The camera tube on a soldering robot's head, up to 34 mm across, needs a guard against light and flux dust that comes off whenever the camera is focused. Taking the tube's axis and the top of the block below it as datum, a bracket 42 mm wide stands behind with M3 threads in both sides, 28 mm behind the axis at heights of 22 and 35 mm, and a mounting plate begins 35 mm behind. The block is 42 mm square, centred on the axis. Another cover, 44 mm wide with its front 39 mm ahead of the axis, starts at 61 mm and should be continued in line. 150 are made a year, and mass on the moving head is unwelcome.

Two bends in one strip make a U that slips on from the front, over tube and bracket. I use 1 mm 5052 aluminium, laser-cut, folded and powder coated dark: it is light, and nothing loads it.

Inside, the U is 42 mm wide and sits on the bracket's sides. Outside it is 44 mm wide, with its front 39 mm ahead of the axis, so it runs on from the cover above. It reaches from 1 to 60.4 mm in height, which leaves a 0.6 mm seam at the top and 1 mm over the block. The sides end 1 mm before the mounting plate.

The U itself is open at top and bottom: the cover above closes the top, but the block below leaves a gap of 17 mm at the front. That gap, 17 by 42 mm, would let in light and flux dust from below, so a third bend turns a lip inward at the front's lower edge. The lip is 40 mm wide and reaches 20 mm back from the front: it overlaps the block by 2 mm, 1 mm above it, and stays 2 mm clear of the tube. On each side of it 1 mm stays open. It is folded before the sides, and a slit 1 mm wide and 3 mm high at each end of its bend parts it from the corners, which would tear otherwise. Four 3.4 mm holes take M3 screws from the sides, where a key reaches them. The bends have a 1 mm inside radius.

The model, in build123d:

```python
"""Lower camera cover. The origin lies on the tube's axis, 137 mm under the top of the block; y points back and z up."""

from build123d import *

SIDES = (-1, 1)


def spots(way, points):
    """Places of holes and screws: each lies on a face that looks this way."""
    return [Plane(origin=point, z_dir=way).location for point in points]


def sunk(places, depth):
    """The same places, further down their holes."""
    return [place * Pos(0, 0, -depth) for place in places]


CLEARANCE = {2.5: 2.9, 3: 3.4, 4: 4.5, 5: 5.5, 6: 6.6, 8: 9}  # ISO 273 medium
COVER_T = 1
SEAM = 0.6
KEY_HOLE_D = 19
PLATE_Y = 35
BODY_HALF = 21
CAMERA_COVER_Y, CAMERA_COVER_Z = -39, (138, 198, 266)
LIP_REACH = 20  # from the front: 2 mm over the block, and 2 mm clear of the tube
LID_PLUG = Pos(-4, -24, CAMERA_COVER_Z[2])
CAMERA_COVER_SCREWS = [[spot for s in SIDES for spot in spots((s, 0, 0), [(s * BODY_HALF, 28, z) for z in pair])] for pair in ((159, 172), (212, 250))]


def block(x0, x1, y0, y1, z0, z1, mode=Mode.ADD):
    with Locations(((x0 + x1) / 2, (y0 + y1) / 2, (z0 + z1) / 2)):
        Box(abs(x1 - x0), abs(y1 - y0), abs(z1 - z0), mode=mode)


def peg(d, z0, z1, at=(Location(),), mode=Mode.ADD):
    with Locations(*[place * Pos(0, 0, (z0 + z1) / 2) for place in at]):
        Cylinder(d / 2, abs(z1 - z0), mode=mode)


def holes(places, d, depth, start=0):
    peg(d, -start, -depth, places, Mode.SUBTRACT)


def clear(places, m, depth):
    """Clearance holes for screws of size m."""
    holes(places, CLEARANCE[m], depth)


def folded(plane, points, t, start, end):
    """A bent strip from start to end along the plane's normal; the metal lies to the left of the points."""
    line = [Vector(p) for p in points]
    normals = [Vector(0, 0, 1).cross(b - a).normalized() for a, b in zip(line, line[1:])]
    other = [p + (a + b) * (t / (1 + a.dot(b))) for p, a, b in zip(line, normals[:1] + normals, normals + normals[-1:])]
    with BuildSketch(plane.offset(start)) as section:
        Polygon(*[(p.X, p.Y) for p in line + other[::-1]], align=None)
        for p, q, a, b in zip(line[1:], other[1:], normals, normals[1:]):
            outer, inner = (p, q) if a.cross(b).Z > 0 else (q, p)
            fillet(section.vertices().sort_by_distance(inner)[0], t)
            fillet(section.vertices().sort_by_distance(outer)[0], 2 * t)
    extrude(section.sketch, end - start, dir=plane.z_dir)


z0 = CAMERA_COVER_Z[0]
z1 = CAMERA_COVER_Z[1] - SEAM
screws = CAMERA_COVER_SCREWS[0]
lid = False

t, x, back = COVER_T, BODY_HALF + COVER_T, PLATE_Y - 1
with BuildPart() as part:
    folded(Plane.XY, [(-x, back), (-x, CAMERA_COVER_Y), (x, CAMERA_COVER_Y), (x, back)], t, z0, z1 - 3 * t * lid)
    if lid:
        folded(Plane.YZ, [(back, z1), (CAMERA_COVER_Y, z1), (CAMERA_COVER_Y, z1 - 10)], t, -x + 3 * t, x - 3 * t)
        block(-x, x, CAMERA_COVER_Y + 3 * t, back, z1 - t, z1)
        for s in SIDES:
            block(s * BODY_HALF, s * x, CAMERA_COVER_Y + 3 * t, back, z1 - 3 * t, z1 - t - 0.3)
        holes([Pos(0, 0, z1)], 17, t)
        holes([LID_PLUG], KEY_HOLE_D, t)
    else:  # a lip closes the gap before the block; a slit at each end of its bend parts it from the corners
        end = CAMERA_COVER_Y + LIP_REACH
        block(2 * t - x, x - 2 * t, CAMERA_COVER_Y, CAMERA_COVER_Y + t, z0, z0 + 3 * t, Mode.SUBTRACT)
        folded(Plane.YZ, [(CAMERA_COVER_Y, z0 + 10), (CAMERA_COVER_Y, z0), (end, z0)], t, 3 * t - x, x - 3 * t)
        block(2 * t - x, x - 2 * t, CAMERA_COVER_Y + 3 * t, end, z0, z0 + t)
    clear(sunk(screws, -t), 3, t)

result = part.part
```
